- Covers a small sensor board on a welding clamp and shows its three lights.
- Datum: the middle of the foot, height 0 on the plastic base; x along the clamp, y across.
- Base: PBT-GF30; a tongue, 16.8 x 23.8 mm and 1 mm high, locates the hood. The joint must be tight and is never opened.
- Board: 16 x 23 x 1 mm, underside at height 13, with parts 1.8 mm tall on top.
- Lights: 2 mm pipes on the centreline, 4 mm apart in y.
- A plug's flank stands at y = 13.6; its four leads come through 5 mm above the base.
- Room: x = -10.2 to 12, height 24.
- The inside is filled with soft resin from below.
- Hot spatter flies at it, mostly along the clamp.
- 1,500 a year.

This is a five-sided box with thin walls, which suits moulding: it parts at the rim and needs no slides. PBT-GF30 matches the base, so both expand alike and the epoxy joint is not strained.

The foot is 20 x 27 mm with 1.5 mm walls, which leaves 17 x 24 mm inside and 0.1 mm round the tongue. Walls lean 1° for release. At the board's height there is still about 0.26 mm on each side. The hood is 18.5 mm high, so its ceiling at 17 mm clears the tallest parts by 1.2 mm.

Four arched ribs, 1 mm thick and 2.5 mm high, run along x between and beside the lights. They take knocks and some of the spatter, while the lights stay visible from above. But most of the spatter flies along x, as these ribs run, and alone they would let it reach the lights through the 3 mm gaps between them. So two cross ribs stand before and behind the lights, at x = -3 and x = 3, each 1 mm thick, 1.8 mm high and 12 mm long, from one outer rib to the other. They rise 1 mm above the pipes' 0.8 mm heads, and stay at least 0.2 mm below the arches, which still take the knocks. Spatter that drops in from above can still reach the lights. The total height is 21 mm.

A notch in the wall facing the plug, 6 mm wide at the foot and 7 mm high, lets the leads in. It narrows upward, so it draws with the mould.

The model, in OpenSCAD:

```openscad
// Cassette hood.

$fn = 96;
eps = 0.01;

HOOD_L = 20;
HOOD_W = 27;
HOOD_H = 18.5;
HOOD_WALL = 1.5;
DRAFT = 1;
LED_PITCH = 4;
LIGHT_D = 2;
RIB_CHORD = 15;
RIB_H = 2.5;
RIB_T = 1;
CROSS_RIB_X = 3;
CROSS_RIB_H = 1.8;       // below the arches, which are 2 high at x = 3.5
LEAD_NOTCH = [6, 7];


// The hood's outside, or with wall the room in it, open at the bottom.
module hood_body(wall = 0) {
    r = 2.4 - wall;
    height = HOOD_H - wall;
    bottom = wall > 0 ? -eps : 0;
    round_r = wall > 0 ? 0.4 : 0.8;
    round_x = r - (height - round_r) * tan(DRAFT) - round_r / cos(DRAFT);
    steps = 24;

    // Drafted corner posts with a rounded top edge
    hull()
        for (x = [-1, 1], y = [-1, 1])
            translate([x * (HOOD_L / 2 - 2.4), y * (HOOD_W / 2 - 2.4), 0])
                rotate_extrude()
                    polygon([
                        [0, bottom],
                        [r - bottom * tan(DRAFT), bottom],
                        for (i = [0:steps])
                            let (a = DRAFT + (90 - DRAFT) * i / steps)
                            [round_x + round_r * cos(a), height - round_r + round_r * sin(a)],
                        [0, height]
                    ]);
}


module lead_notch() {
    width = LEAD_NOTCH[0];
    height = LEAD_NOTCH[1];
    low = width / 2 + eps / tan(85);
    high = width / 2 - height / tan(85);
    translate([0, HOOD_W, 0])
        rotate([90, 0, 0])
            linear_extrude(HOOD_W)
                polygon([[-low, -eps], [low, -eps], [high, height], [-high, height]]);
}


module arched_rib() {
    r = (pow(RIB_CHORD / 2, 2) + pow(RIB_H, 2)) / (2 * RIB_H);
    rotate([90, 0, 0])
        linear_extrude(RIB_T, center = true)
            intersection() {
                translate([0, RIB_H - r])
                    circle(r, $fn = 360);
                translate([-RIB_CHORD, -eps])
                    square([2 * RIB_CHORD, RIB_H + 1]);
            }
}


difference() {
    union() {
        hood_body();

        // Arched ribs along x shield the three lights from the sides, cross ribs from spatter along x.
        for (k = [-1.5, -0.5, 0.5, 1.5])
            translate([0, k * LED_PITCH, HOOD_H])
                arched_rib();
        for (x = [-CROSS_RIB_X, CROSS_RIB_X])
            translate([x - RIB_T / 2, -1.5 * LED_PITCH, HOOD_H - eps])
                cube([RIB_T, 3 * LED_PITCH, CROSS_RIB_H + eps]);
    }

    hood_body(HOOD_WALL);
    lead_notch();

    for (k = [-1, 0, 1])
        translate([0, k * LED_PITCH, HOOD_H - HOOD_WALL - eps])
            cylinder(d = LIGHT_D, h = HOOD_WALL + 2 * eps);
}
```
